Sheets of this shape, stacked 25.4 mm high, form the stator core of an eight-pole servo motor. Angles start at the locating dowel.

- Twelve coils, one to a tooth, each 72 turns of 0.6 mm wire laid by a needle that needs a 2 mm lane. Slot paper is 0.25 mm thick.
- Rotor 37 mm in diameter, running gap 0.5 mm.
- Each tooth carries a peak flux of 0.19 mWb, alternating at 333 Hz.
- The aluminium housing is bored to 78 mm and shrunk on.
- The 3 mm dowel comes in radially to 37.7 mm from the axis and must be able to take 3.61 N m.
- End caps locate by four 1.9 mm pegs at 36 mm radius, at 30, 120, 240 and 330 degrees.
- 71 sheets a motor, 710,000 a year.

At 333 Hz, eddy currents call for thin, insulated sheet: M270-35A, 0.35 mm thick and coated. At 710,000 a year a progressive die is the natural tool.

The teeth are parallel, 5.5 mm wide. With 24.85 mm of steel in the stack, 0.19 mWb makes 1.4 T in them. The slot bottoms are straight, square to each tooth, so the yoke is thinnest in mid-slot, at 3.5 mm. It carries 0.19 / √3 = 0.11 mWb there, or about 1.3 T.

The bore is 38 mm for the running gap. Slot mouths are 2.2 mm wide, which lets the needle's 2 mm lane through, and the tooth tips spread to hold the coils.

The outside is 78.09 mm, for 0.09 mm of shrink. A notch 3.06 mm wide takes the dowel and clears its end by 0.2 mm. The four 2 mm peg holes lie behind teeth, away from the thin parts of the yoke, and also align the sheets for bonding.

The model, in CadQuery:

```python
"""Stator lamination."""

from math import cos, radians, sin, tan
import cadquery as cq

STATOR_BORE = 78
DOWEL_L = 6
SHEET_T = 0.35
TEETH, AIR_BORE, SHRINK = 12, 38, 0.09
TOOTH_W, SHOE_R, YOKE_R, SLOT_MOUTH, SLOT_R = 5.5, 20.9, 34.3, 2.2, 0.3
DOWEL_NOTCH = (3.06, 37.5)  # width, and its floor from the axis
PEG_R = 36
PEG_HOLE = 2
PEG_ANGLES = (30, 120, 240, 330)


def lean(depth, angle):
    return depth * tan(radians(angle))


def polar(r, angle):
    return r * cos(radians(angle)), r * sin(radians(angle))


def mirrored(point, angle):
    """A point mirrored in the ray at that angle."""
    c, s = polar(1, 2 * angle)
    return c * point[0] + s * point[1], s * point[0] - c * point[1]


HALF_PITCH = 180 / TEETH
TOOTH_ANGLES = [k * 360 / TEETH for k in range(TEETH)]
PEGS = [polar(PEG_R, angle) for angle in PEG_ANGLES]


def slot_points(lining=0):
    """One slot, between the tooth on +X and the next, inside a lining of that thickness; it starts and ends inside the bore."""
    along, across = polar(1, HALF_PITCH), polar(SLOT_MOUTH / 2, HALF_PITCH - 90)
    mouth = [(r * along[0] + across[0], r * along[1] + across[1]) for r in (AIR_BORE / 2 - 1, AIR_BORE / 2 + 1 + 1.2 * lining)]
    yoke, half = YOKE_R - lining, TOOTH_W / 2 + lining
    flank = [*mouth, (SHOE_R + 0.4 * lining, half), (yoke, half)]
    return [*flank, (yoke, lean(yoke, HALF_PITCH)), *[mirrored(p, HALF_PITCH) for p in reversed(flank)]]


def slot_cutter(rounded_from=AIR_BORE / 2):
    return (
        cq.Workplane("XY")
        .polyline(slot_points())
        .close()
        .extrude(SHEET_T)
        .edges("|Z")
        .filter(lambda e: e.Center().Length > rounded_from)
        .fillet(SLOT_R)
    )


lamination = (
    cq.Workplane("XY")
    .circle((STATOR_BORE + SHRINK) / 2)
    .circle(AIR_BORE / 2)
    .pushPoints(PEGS)
    .circle(PEG_HOLE / 2)
    .extrude(SHEET_T)
)

slot = slot_cutter()
for angle in TOOTH_ANGLES:
    lamination = lamination.cut(slot.rotate((0, 0, 0), (0, 0, 1), angle))

notch = (
    cq.Workplane("XY")
    .box(DOWEL_L, DOWEL_NOTCH[0], SHEET_T, centered=(False, True, False))
    .edges("|Z")
    .fillet(SLOT_R / 2)
    .translate((DOWEL_NOTCH[1], 0, 0))
)

result = lamination.cut(notch)
```
